- Walking surface under each foot of an exoskeleton, on the underside of a metal sole plate.
- Datum: the point under the wearer's ankle; x rearward, y toward the other foot.
- Plate outline: heel arc R50 about (16, 0), ball arc R58 about (-185, 0), sides straight from x = 16 to -26 at y = ±50, then tangent to the ball.
- An ear on the outer side carries the exoskeleton's ankle joint, at y = -73. It spans x = -64 to 44.5 at y = -91 and slopes forward into the side at (-101, -54) with R60. Its other corners are R5.
- The plate has windows up to 40 × 62 and four flush screw heads in the ear.
- The plate's underside may stand 5 mm above the floor at most.
- Load: 1040 N on one foot, 800 N from the wearer and the rest from the exoskeleton's 24.3 kg. Indoor floors and dry paving.
- 40 a year, half left and half right.

Natural rubber grips dry floors, wears slowly and glues well to metal. The tread follows the whole plate, ear included, so no metal edge meets the floor when the foot rolls outward.

It is 4 mm thick, inside the 5 mm allowed. Every millimetre here lifts the wearer, so I go no thicker.

The sheet has no holes. It closes the plate's windows against dirt and covers the four screw heads. The price is that the tread must be peeled off to reach those screws, which should be rare.

Both faces are plain. One cut shape therefore serves the left foot, and turned over it serves the right. A moulded profile would need a tool for each side, which 40 pieces a year don't repay. Laser cutting from sheet needs none and follows the R60 blend without trouble.

CAD program (build123d, mm):

```python
"""Tread."""

import math
from build123d import *

def polar(r, angle, about=(0, 0)):
    return (about[0] + r * math.cos(math.radians(angle)), about[1] + r * math.sin(math.radians(angle)))


FORK_W = 34
ROLLER_D = 19
PLUNGER_SEAT = 7.5
SPRING_FITTED = 44
STANCE_FITTED = 24.5
FORK_FRONT, FORK_REAR = -ROLLER_D / 2 - PLUNGER_SEAT - SPRING_FITTED, ROLLER_D / 2 + PLUNGER_SEAT + STANCE_FITTED
HEEL_X, HEEL_R, WAIST_OF_SOLE, BALL, BALL_R = 16, 50, -26, (-185, 0), 58
TREAD_T = 4
FORK_Y, EAR_LEDGE, EAR_ROOT, EAR_BLEND = -73, 1, -105, 60


def corners(builder, *spots):
    """The sketch's corners that lie nearest to these spots."""
    return [builder.vertices().sort_by_distance((x, y, 0))[0] for x, y in spots]


def straights(course, offset=0):
    """The straights of a course from round to round: start, end and heading. The offset lies to the left."""
    runs = []
    for (x0, y0, r0), (x1, y1, r1) in zip(course, course[1:]):
        heading = math.degrees(math.atan2(y1 - y0, x1 - x0) - math.asin((r1 - r0) / math.hypot(x1 - x0, y1 - y0)))
        runs.append((polar(offset - r0, heading + 90, (x0, y0)), polar(offset - r1, heading + 90, (x1, y1)), heading))
    return runs


def sole_outline(ear):
    outer, inner = straights([(*BALL, BALL_R), (WAIST_OF_SOLE, -HEEL_R, 0)])[0], straights([(WAIST_OF_SOLE, HEEL_R, 0), (*BALL, BALL_R)])[0]
    with BuildSketch(mode=Mode.PRIVATE) as outline:
        with BuildLine():
            Polyline(outer[0], outer[1], (HEEL_X, -HEEL_R))
            ThreePointArc((HEEL_X, -HEEL_R), (HEEL_X + HEEL_R, 0), (HEEL_X, HEEL_R))
            Polyline((HEEL_X, HEEL_R), inner[0], inner[1])
            ThreePointArc(inner[1], polar(BALL_R, 180, BALL), outer[0])
        make_face()
        if ear:  # follows the plate's ear, which runs out forward into the side in a wide blend
            edge, front, rear = FORK_Y - FORK_W / 2 - EAR_LEDGE, FORK_FRONT - 3 * EAR_LEDGE, FORK_REAR + 3 * EAR_LEDGE
            Polygon((EAR_ROOT, 0), (EAR_ROOT, -HEEL_R), (front, edge), (rear, edge), (rear, 0), align=None)
            fillet(corners(outline, (EAR_ROOT, -HEEL_R)), EAR_BLEND)
            fillet(corners(outline, (front, edge), (rear, edge), (rear, -HEEL_R)), 5)
    return outline.sketch


with BuildPart() as tread:
    extrude(sole_outline(True), TREAD_T, dir=(0, 0, 1))

result = tread.part
```
